A hydraulic breaker has a gas accumulator: nitrogen at 9 MPa above a rubber diaphragm, oil below. When the oil is off, the gas presses the diaphragm down, and your part must carry it without letting rubber into the oil way.

Heights are from the cover's underside. The part lies in a round recess, 90 mm across and 20 mm deep. It rests on a ledge that leaves the middle open over 76 mm, with 4 mm of oil space below, fed by a 10.5 mm gallery. The diaphragm's web, 2.5 mm thick when free, is squeezed into the top 2 mm.

The diaphragm is a cup. Its underside is flat over 32 mm at the centre, 6 mm below the web's underside, and rises in a cone to 76 mm across. Round its edge runs a bead 3.5 mm wide and 2.3 mm high, which needs a slight squeeze. The oil pulses over a thousand times a minute. 100 a year.

With the oil off, the gas pushes with 9 MPa × 4,536 mm² = 41 kN. The support is therefore a thick perforated disc, turned from 42CrMo4 and drilled on the mill.

It is 18 mm thick and fills the recess below the web. The top is dished like the diaphragm, so the rubber lies on steel except over the oil holes. That leaves 12 mm at the centre. Plate bending there is about 112 MPa; the holes leave 54% of the metal between them, which raises it to about 210 MPa. This is why I use alloy steel.

Nineteen 3 mm holes, all under the flat centre, pass the oil. Together they have 134 mm², more than the gallery's 87, yet each is small enough for the rubber to bridge. Their upper mouths are rounded by 0.5 mm, since sharp ones would cut the rubber that the gas presses onto them at every stop. The bead sits in a rebate 2 mm deep, which squeezes it by 0.3 mm on top of the web's 0.5, so 0.8 mm in all. The disc is a light press fit, so there is no gap for the bead to creep into.

CAD program (build123d, mm):

```python
"""Diaphragm support.  It is pressed in, which leaves no gap for the bead to creep into.
z = 0 is its rim, 2 mm below the cover's underside; z points to the cover."""

from math import acos, cos, radians, sin, tan
from build123d import *

def polar(radius, angle, about=(0, 0)):
    return about[0] + radius * cos(radians(angle)), about[1] + radius * sin(radians(angle))


def bolt_circle(radius, count, start=0):
    return [polar(radius, start + 360 * k / count) for k in range(count)]


PRESS = 0.04
ACC_ROOM = 76
DIAPHRAGM = 90
SUPPORT_T = 18
DISH = 6
DISH_FLOOR = 32
BEAD = (3.5, 2)
SUPPORT_HOLES = [(0, 0), *bolt_circle(6.5, 6), *bolt_circle(13, 12, 15)]
MOUTH_R = 0.5  # rounds the holes' upper mouths, so that they don't cut the rubber


def rounded(before, corner, after, radius):
    """Start, middle and end of the arc that rounds a corner."""
    a, b = (before - corner).normalized(), (after - corner).normalized()
    half = acos(a.dot(b)) / 2
    return corner + a * radius / tan(half), corner + (a + b).normalized() * radius * (1 / sin(half) - 1), corner + b * radius / tan(half)


def path(corners, closed=False):
    points = [Vector(*c[:2]) for c in corners]
    runs = [rounded(points[k - 1], p, points[(k + 1) % len(points)], c[2]) if len(c) > 2 else (p,) for k, (p, c) in enumerate(zip(points, corners))]
    with BuildLine() as line:
        for k, run in enumerate(runs):
            if k or closed:
                Line(runs[k - 1][-1], run[0])
            if len(run) > 1:
                ThreePointArc(*run)
    return line.wire()


def outline(corners):
    with BuildSketch() as sketch:
        make_face(path(corners, closed=True).edges())
    return sketch.sketch


def spin(section, mode=Mode.ADD):
    """Revolves a half section of (radius, z) corners."""
    revolve(Plane.XZ * outline(section), Axis.Z, mode=mode)


def sleeve(outside, inside, length, edge=0.5, start=0):
    a, b, end = outside / 2, inside / 2, start + length
    skin = [(a - edge, start), (a, start + edge), (a, end - edge), (a - edge, end)]
    return skin + ([(b + edge, end), (b, end - edge), (b, start + edge), (b + edge, start)] if inside else [(0, end), (0, start)])


SUPPORT_SECTION = [*sleeve(DIAPHRAGM + PRESS, 0, SUPPORT_T, start=-SUPPORT_T)[:2], ((DIAPHRAGM + PRESS) / 2, -BEAD[1]), (DIAPHRAGM / 2 - BEAD[0], -BEAD[1]), (DIAPHRAGM / 2 - BEAD[0], -0.5),
                   (DIAPHRAGM / 2 - BEAD[0] - 0.5, 0), (ACC_ROOM / 2, 0), (DISH_FLOOR / 2, -DISH), (0, -DISH), (0, -SUPPORT_T)]

with BuildPart() as part:
    spin(SUPPORT_SECTION)
    with Locations(*[(x, y, -DISH) for x, y in SUPPORT_HOLES]):
        Hole(1.5)
    fillet([e for e in part.edges().filter_by(GeomType.CIRCLE) if e.radius < 2 and e.center().Z > -DISH - 1], MOUTH_R)

result = part.part
```
